Under each coil of an oil-filled transformer, four M12 jack screws rise from the lower core clamp and press the coil upward with 8 kN each, and this part passes one screw's force into a densified wood block 90 mm square while the screw turns against it. Measured from the screw's axis, the block's centre lies 10 mm sideways and 7 mm outward; its underside is 13.8 mm above the clamp, and at least 4 mm of that height must stay free so that the screw can be backed off. The part must not wander off the screw's blunt tip, it stays in oil at up to 100 °C, and 2400 are needed a year.

A screw tip 12 across would put 8000 / 113 = 71 MPa on the wood, and would grind into it as it turns. A steel disc of 50.8 bar lowers that to 8000 / 2027 = 3.9 MPa and still lies wholly under the block.

The disc is 9 thick, which leaves 4.8 below it for release. A flat-bottomed pocket, 13 across and 3 deep, keeps it on the tip with 0.5 of play all round. Counting only the 6 of steel above the pocket, the disc bends at 4000 x 8.2 / (50.8 x 6² / 6) = 108 MPa, and S235 yields at 235.

It is a plain lathe part: face the bar, cut the pocket, break the lower rim by 0.5 and part off. Zinc plating protects it until it is under oil.

The model, in OpenSCAD:

```openscad
// Jack shoe. Spreads a jack screw's force over its block; the pocket keeps it on the screw's tip.

$fn = 96;

EDGE = 0.5;
SHOE_D = 50.8;
SHOE_T = 9;
SHOE_POCKET = [13, 3];

radius = SHOE_D / 2;
pocket = SHOE_POCKET[0] / 2;
depth = SHOE_POCKET[1];

// A round piece from its (radius, z) outline.
module turned(points) {
    rotate_extrude()
        polygon(points);
}

turned([
    [0, depth],
    [pocket, depth],
    [pocket, 0],
    [radius - EDGE, 0],
    [radius, EDGE],
    [radius, SHOE_T],
    [0, SHOE_T]
]);
```
